- Inner half of a lifting magnet's hand lever; it also houses the safety latch.
- Datum: distances run out along the lever from the rotor axis. "Front" faces the lifter's cover.
- Hub: 43 across, with a 23 socket ending 14 past the axis. An M12 screw clamps from the back, 8.5 from the lever's axis.
- Handle tube: bore 30, pressed on from 113 to 165.
- Push rod: 12.7, on the lever's axis, from 66 outwards; it moves 20 inwards.
- Key: 13.8 x 19.8 at 73, sliding 6 back from the front, with its tail up to 12 behind the axis. A spring behind it, standing on the stem, pushes it forward. A tooth 7 wide, with its back 15.5 in front of the axis, reaches out to the side that is underneath at OFF.
- An M5 screw at 106, from the front, stops the rod.
- A fixed pin passes 16.5 in front of the lever's axis.
- Loads: 1.64 kN sideways on the key; 400 N by hand at 225.
- Water may get in. At OFF the lever rises outwards at 7°. 2,000 a year.

At the hub face the key's load gives 1.64 kN × 51.5 mm = 84 N m, and the hand 400 × 203.5 = 81 N m. The spigot there is 22.94 across, so the stress is about 71 MPa, which C45 takes easily. The stem is turned, milled, ground and chromed.

The body is 30, which clears the fixed pin by 1.5. A 13 bore for the rod runs in from the outer end to 44. The key's slot, 14 x 20, is open at the front and blind at the back. It is wider than the bore, so the bore breaks into its end walls but not into the side walls, which take the key's load. A gate beside it lets the tooth in.

The seat for the tube is ground to 30.04 for a press fit. A flat 14 wide takes the hub screw and also sets which way the key faces. A 3 mm drain near the bore's inner end lets water out.

CAD program (FreeCAD, mm):

```python
"""Lever stem: z runs out from the rotor axis, y points to the front, x is the underside at OFF."""

import FreeCAD as App
import Part
from FreeCAD import Vector

LEAD_IN = 0.5
HUB_D = 43
SOCKET_D = 23
STEM_D, STEM_START, STEM_END, STEM_EDGE = 30, -12, 165, 1.5
STEM_SPIGOT_D = SOCKET_D - 0.06
FLAT_WIDTH, FLAT_AT = 14, 8.5  # seat of the hub screw
PRESS = 0.04  # interference of the handle tube, whose seat is ground
TUBE_START = 113
KEY_TRAVEL = 6
KEY_AT = 73
KEY_SLOT_LENGTH = 20
KEY_SLOT_WIDTH = 14
KEY_SLOT_R = 4
KEY_TAIL = 6
KEY_SPARE = 0.3
KEY_PROUD = 6.5
TOOTH_WIDTH = 7
RETAINER_THREAD = 5
RETAINER_AT, RETAINER_SEAT, RETAINER_RECESS = 106, 12, 10
ROD_BORE, ROD_BORE_START, ROD_DRILL_POINT = 13, 44, 2.4
DRAIN_D, DRAIN_AT = 3, 46  # under the bore's lowest point at OFF
PIN_EDGE = 1
KEY_TIP = STEM_D / 2 + KEY_PROUD
KEY_ROOM = KEY_TRAVEL + KEY_SPARE
KEY_FLOOR = KEY_TAIL + KEY_ROOM
TOOTH_UNDER = KEY_TIP - KEY_TRAVEL
GATE_WIDTH, GATE_FLOOR = TOOTH_WIDTH + 4 * KEY_SPARE, TOOTH_UNDER - KEY_ROOM - KEY_SPARE  # the tooth's way in the stem


def turned(outline):
    """A solid about z from its half section (radius, z)."""
    points = [Vector(r, 0, z) for r, z in outline]
    section = Part.Face(Part.makePolygon(points + points[:1]))
    return section.revolve(Vector(0, 0, 0), Vector(0, 0, 1), 360)


def stem_outline():
    spigot, body, seat, shoulder = STEM_SPIGOT_D / 2, STEM_D / 2, (STEM_D + PRESS) / 2, HUB_D / 2
    return [(0, STEM_START), (spigot - PIN_EDGE, STEM_START), (spigot, STEM_START + PIN_EDGE), (spigot, shoulder), (body - STEM_EDGE, shoulder),
            (body, shoulder + STEM_EDGE), (body, TUBE_START - 2), (seat, TUBE_START - 1), (seat, STEM_END - 1), (seat - 0.3, STEM_END), (0, STEM_END)]


def bore_outline():
    bore = ROD_BORE / 2
    return [(0, ROD_BORE_START - ROD_DRILL_POINT), (bore, ROD_BORE_START), (bore, STEM_END - LEAD_IN), (bore + LEAD_IN, STEM_END), (0, STEM_END)]


part = turned(stem_outline())
part = part.cut(turned(bore_outline()))

key_slot = Part.makeBox(KEY_SLOT_WIDTH, STEM_D, KEY_SLOT_LENGTH,
                        Vector(-KEY_SLOT_WIDTH / 2, -KEY_FLOOR, KEY_AT - KEY_SLOT_LENGTH / 2))
key_slot = key_slot.makeFillet(KEY_SLOT_R, [e for e in key_slot.Edges if e.BoundBox.YLength > STEM_D / 2])
part = part.cut(key_slot)

gate = Part.makeBox(STEM_D, STEM_D, GATE_WIDTH, Vector(0, GATE_FLOOR, KEY_AT - GATE_WIDTH / 2))
part = part.cut(gate)

flat = Part.makeBox(STEM_D, STEM_D, FLAT_WIDTH, Vector(-STEM_D / 2, -FLAT_AT - STEM_D, -FLAT_WIDTH / 2))
part = part.cut(flat)

retainer_hole = Part.makeCylinder(RETAINER_THREAD / 2, STEM_D / 2, Vector(0, 0, RETAINER_AT), Vector(0, 1, 0))
retainer_recess = Part.makeCylinder(RETAINER_RECESS / 2, STEM_D / 2, Vector(0, RETAINER_SEAT, RETAINER_AT), Vector(0, 1, 0))
part = part.cut(retainer_hole).cut(retainer_recess)

drain = Part.makeCylinder(DRAIN_D / 2, STEM_D, Vector(0, 0, DRAIN_AT), Vector(1, 0, 0))
part = part.cut(drain)

result = part.removeSplitter()
Part.show(result)
```
